Film hangs on an overhung spindle in front of a 10 mm plate, and this housing holds the spindle's bearings from behind. Taking the plate's front face as datum, the plate has a 34 mm bore and three M4 threads on a 48 mm circle. The spindle is 12 mm thick. Its collar ends at the datum and a retaining clip sits 46 mm behind it, so two bearings of 12 x 28 x 8 mm must fit between those planes. A full reel and its hub weigh 27 N, centred 49 mm in front of the datum. A felt ring, 40 mm outside and 29 inside, is glued to the housing's rear face and drags with 0.26 N m. Behind the plate, a strut's end leaves a radius of 29 mm free about the spindle. The shop builds 12 machines a year with one housing each.

The overhang decides the layout, so the bearings go to the two ends of the 46 mm, with centres 38 mm apart. The reel's centre is 53 mm ahead of the front one, which carries 27 x 91 / 38 = 65 N. The rear one takes 38 N the other way. Both are small loads for this bearing.

The housing is turned from 6061 bar. A spigot of 33.97 mm fills the plate's bore and centres it, and a 6 mm flange of 56 mm diameter takes three screws. That diameter stays 1 mm inside the free radius. Behind the flange the body is 40 mm across, as wide as the felt.

The bearing seats are 27.99 mm, a light press on the outer rings. Between them the bore narrows to 24 mm, so each ring has a 2 mm shoulder. The second seat is bored from behind in soft jaws that grip the turned outside, which keeps it in line with the first.

The model, in FreeCAD:

```python
"""Reel housing: z runs back along the spindle's axis from the plate's front face."""

import math
import FreeCAD as App
import Part
from FreeCAD import Vector

X, Y, Z = Vector(1, 0, 0), Vector(0, 1, 0), Vector(0, 0, 1)
CLEARANCE = {3: 3.4, 4: 4.5, 5: 5.5, 6: 6.6}
LEAD_IN, RING_FIT = 0.5, 0.01  # a bearing's seat is so much under its outer ring (N7)
BEARINGS = {"688": (8, 16, 5, 10.6), "608": (8, 22, 7, 12.5), "6800": (10, 19, 5, 12.9), "6001": (12, 28, 8, 17.1)}  # bore, outside, width, inner ring
PLATE_T = 10
HOUSING_LENGTH = 46


def ring(at, radius, count, a, b):
    """Spots on a pitch circle, the first along a."""
    return [at + (a * math.cos(k * math.tau / count) + b * math.sin(k * math.tau / count)) * radius for k in range(count)]


def drill(shape, d, spots, way, depth):
    return shape.cut([Part.makeCylinder(d / 2, depth, p, way) for p in spots])


def steps(outside, inside):
    """Half the section of a turned piece: (diameter, length) along z, outside and in the bore, with its sharp corners chamfered."""
    def side(sizes):
        z, points = 0, []
        for d, length in sizes:
            points += [Vector(d / 2, 0, z), Vector(d / 2, 0, z + length)]
            z += length
        return points
    loop = side(outside) + side(inside)[::-1]
    corners = []
    for before, here, after in zip(loop[-1:] + loop, loop, loop[1:] + loop[:1]):
        a, b = before - here, after - here
        if a.cross(b).y > 0 and min(a.Length, b.Length) > 1.505:
            corners += [here + a * (LEAD_IN / a.Length), here + b * (LEAD_IN / b.Length)]
        else:
            corners.append(here)
    return Part.Face(Part.makePolygon(corners + corners[:1]))


def twin_seats(size, between, length):
    """A bore with a bearing's seat at each end."""
    _, outside, width, _ = BEARINGS[size]
    return [(outside - RING_FIT, width), (between, length - 2 * width), (outside - RING_FIT, width)]


# It holds the spindle's two bearings, the front one within the plate's bore
section = steps([(33.97, PLATE_T), (56, 6), (40, HOUSING_LENGTH - PLATE_T - 6)], twin_seats("6001", 24, HOUSING_LENGTH))
p = section.revolve(Vector(0, 0, 0), Z, 360)
p = drill(p, CLEARANCE[4], ring(Z * PLATE_T, 24, 3, X, Y), Z, 6)

result = p
Part.show(result)
```
